- Between the servomotor and the worm of a tilting table, an intermediate gear has to carry the drive across.
- The three axes lie in one line. From the idler's axis it is 64 mm to the motor and 85 mm to the worm.
- Mating gears: module 2, 20 degrees, straight teeth; 24 on the motor, 45 on the worm.
- Heights from the gear case's ceiling: motor pinion 2 to 16 mm, worm gear 1 to 13 mm. Resetting the worm's play moves its gear up to 2 mm further from the ceiling.
- The idler runs on a 15 × 28 × 7 mm ball bearing, 5 to 12 mm from the ceiling, whose outer ring turns. A 19 mm boss carries it. An eccentric bush in the bearing's bore sets the play of the teeth; its collar is 23 mm across and lies 12 to 14 mm from the ceiling.
- Room: 50 mm to each side of the line of axes, 40 mm from ceiling to lid.
- The motor gives 3.2 N m at up to 3000 rpm, which is its 1000 W, and less from there to 4000 rpm.
- Fluid grease, closed case. 200 a year.

**Teeth.** Module 2 is given, and 40 teeth suit both distances: (24 + 40) = 64 mm and (45 + 40) = 85 mm.

**Width.** The gear is 13 mm wide and lies 3 to 16 mm from the ceiling. It meets the worm gear over 10 mm, and over 12 mm once the worm has been fully reset.

**Strength.** The tooth force is 3.2 N m / 0.024 m = 133 N. Over 10 mm that bends a tooth with 133 / (10 × 2 × 0.39) = 17 MPa, which is little for this steel.

**Bearing seat.** The outer ring turns under a load of fixed direction and would creep in a loose bore, so the seat is ground 0.011 mm under 28 mm. A 2 mm lip holds the bearing on one side and a retaining ring on the other. The lip's 25 mm opening clears the boss by 3 mm all round.

The groove is that of a DIN 472 circlip, but such a circlip must not go in: its lugs, up to 4.8 mm high, reach in to 29.4 - 2 × 4.8 = 19.8 mm and would strike the bush's 23 mm collar, which they overlap by 1.6 mm. Fit a spiral ring without lugs for the same groove, at least 24 mm wide inside once it is seated. The model doesn't have this ring yet: it has only the groove, still marked DIN 472.

The blank is turned from tempered 42CrMo4. Without a hub, the hob runs straight through. Nitriding hardens the teeth and leaves them true, so only the seat is ground.

The model, in build123d:

```python
"""Tilt idler. z = 0 is the bearing's seat on the lip, 5 mm from the gear case's ceiling, and z runs away from the ceiling."""

from math import acos, atan2, cos, degrees, hypot, pi, radians, sin, tan
from types import SimpleNamespace
from build123d import *

RIGHT = (1, 0, 0)
FRONT = (0, -1, 0)
DOWN = (0, 0, -1)
HANGING = (Align.CENTER, Align.CENTER, Align.MAX)
CUT = Mode.SUBTRACT


def on(point, normal, x_dir=None):
    """A place on a face, with z out of the metal."""
    return Location(Plane(origin=point, x_dir=x_dir, z_dir=normal))


TILT, TURN = 20, 2.5
HEIGHT = 273
AXIS_Z = 150
KEY_H = 9
KEY_SLOT = 4
FLANGE_SEAT = -12
TABLE_Y = -125
NOSE_Y = -211
WORM_Z = -16
GEAR_FLOOR_Y = -34
TABLE_T = 30
TABLE_Z = 70
THROUGH_D = 25
MOTOR_Z = 66
GEAR_FLOOR_Z = 46
BASE = Pos(Z=KEY_H - KEY_SLOT)
HEAD = BASE * Pos(Z=AXIS_Z) * Rot(Y=-TILT)
A = SimpleNamespace(
    name="Tilt", body=BASE, frame=Pos(0, 90, AXIS_Z) * Rot(X=-90), pose=-TILT, hand=1,
    bearing=(140, 200, 25), shoulder=-30, hub=153, pilot=112, neck=110, bore=88, ring=226, ring_t=12, ring_bore=164, bolts=127,
    collar=20, chamber=180, floor=21, seal=(110, 130, 12), front_seal=(200, 230, 15), brake=36, piston=200, boss=130,
    module=2.5, teeth=64, width=24, helix=4.27, centres=97, thread=50, spur=2, driver=24, idler=40, gear=45,  # 1:120
    servo=(80, 185, 70, 19, 40), key=(6, 20, 3.5), pinion_z=12)  # servo 80 flange
C = SimpleNamespace(
    name="Rotary", body=HEAD, frame=Pos(0, TABLE_Y, WORM_Z) * Rot(X=180), pose=-TURN, hand=-1,
    bearing=(80, 120, 16), shoulder=-25, hub=90, pilot=51, neck=50, bore=THROUGH_D, ring=150, ring_t=14, ring_bore=94, bolts=66,
    collar=15, chamber=108, floor=13, seal=(50, 65, 8), front_seal=(90, 110, 8), brake=25, piston=140, boss=70,
    module=1.85, teeth=54, width=20, helix=4.1, centres=63, thread=40, spur=1, driver=27, idler=38, gear=60,  # 1:120
    servo=(60, 125, 50, 14, 30), key=(5, 20, 3), pinion_z=6)  # servo 60 flange
BACKLASH = 0.015
IDLER_BEARING = (15, 28, 7)
IDLER_CLIP = (25, 29.4, 1.2)
MOTOR_PLATE_T = 10
TAKE_UP = 2
PRESSURE = radians(20)
A.ball, C.ball, A.relief, C.relief = 2.5, 2, 0.03, 0.06
IDLER_SEAT = IDLER_BEARING[1] - 0.011  # ground M6 for a turning outer ring
IDLER_FACES = (-2, 11)
MOTOR_PLATE_AT = on((0, FLANGE_SEAT, 0), FRONT, RIGHT)
A.worm, C.worm = Pos(A.centres, A.frame.position.Y, GEAR_FLOOR_Z), on((C.centres, GEAR_FLOOR_Y, WORM_Z), FRONT, RIGHT)
A.mesh, C.mesh = AXIS_Z - GEAR_FLOOR_Z - TAKE_UP, GEAR_FLOOR_Y - TABLE_Y - TAKE_UP
A.mouth, C.mouth = HEIGHT - GEAR_FLOOR_Z, GEAR_FLOOR_Y - NOSE_Y
A.nose, C.nose = FLANGE_SEAT - A.frame.position.Y, WORM_Z + TABLE_T - TABLE_Z
SPAN = hypot(C.centres, WORM_Z)
A.swing = 0
C.swing = degrees(atan2(-WORM_Z, -C.centres) + acos((SPAN**2 + C.to_idler**2 - C.to_motor**2) / (2 * SPAN * C.to_idler)))
A.motor = on((A.centres + A.to_idler + A.to_motor, A.frame.position.Y, MOTOR_Z), DOWN, RIGHT)
C.motor = MOTOR_PLATE_AT * Pos(Z=-MOTOR_PLATE_T)
C.cover *= Rot(Z=90)


def disc(d, z0, z1, mode=Mode.ADD):
    with Locations((0, 0, max(z0, z1))):
        Cylinder(d / 2, abs(z1 - z0), align=HANGING, mode=mode)


def spin(*outline, mode=Mode.ADD):
    """Revolves an outline of (diameter, z) about z."""
    with BuildSketch(Plane.XZ) as half:
        Polygon(*[(d / 2, z) for d, z in outline], align=None)
    revolve(half.sketch, Axis.Z, mode=mode)


def groove(d0, d1, z, width):
    spin((d0, z), (d1, z), (d1, z + width), (d0, z + width), mode=CUT)


def pitch_d(module, count, helix=0):
    return module * count / cos(radians(helix))


def teeth(module, count):
    """The section of a 20 degree involute spur gear, with a tooth on x."""
    r = pitch_d(module, count) / 2
    base, root, tip = r * cos(PRESSURE), r - 1.25 * module, r + module
    foot = max(base, r - module)

    def flank(radius, side, k):
        roll = acos(min(base / radius, 1))
        t = 2 * pi * k / count + side * (pi / 2 / count - BACKLASH / 2 / r + tan(PRESSURE) - PRESSURE - tan(roll) + roll)
        return Vector(radius * cos(t), radius * sin(t))

    with BuildSketch(mode=Mode.PRIVATE) as section:
        with BuildLine():
            add([edge for k in range(count) for edge in (
                *[Edge.make_line(flank(root, side, k), flank(foot, side, k)) for side in (-1, 1)],
                *[Edge.make_spline([flank(foot + (tip - foot) * (i / 5) ** 1.5, side, k) for i in range(6)]) for side in (-1, 1)],
                Edge.make_three_point_arc(flank(tip, -1, k), flank(tip, 0, k), flank(tip, 1, k)),
                Edge.make_line(flank(root, 1, k), flank(root, -1, k + 1)))])
        make_face()
    return section.sketch


a = A

_, seat, width = IDLER_BEARING
with BuildPart() as idler:
    extrude(Pos(Z=IDLER_FACES[0]) * teeth(a.spur, a.idler), IDLER_FACES[1] - IDLER_FACES[0])
    disc(IDLER_SEAT, 0, IDLER_FACES[1], CUT)
    disc(seat - 3, *IDLER_FACES, CUT)
    groove(seat - 1, IDLER_CLIP[1], width, 1.3)  # DIN 472

result = idler.part
```
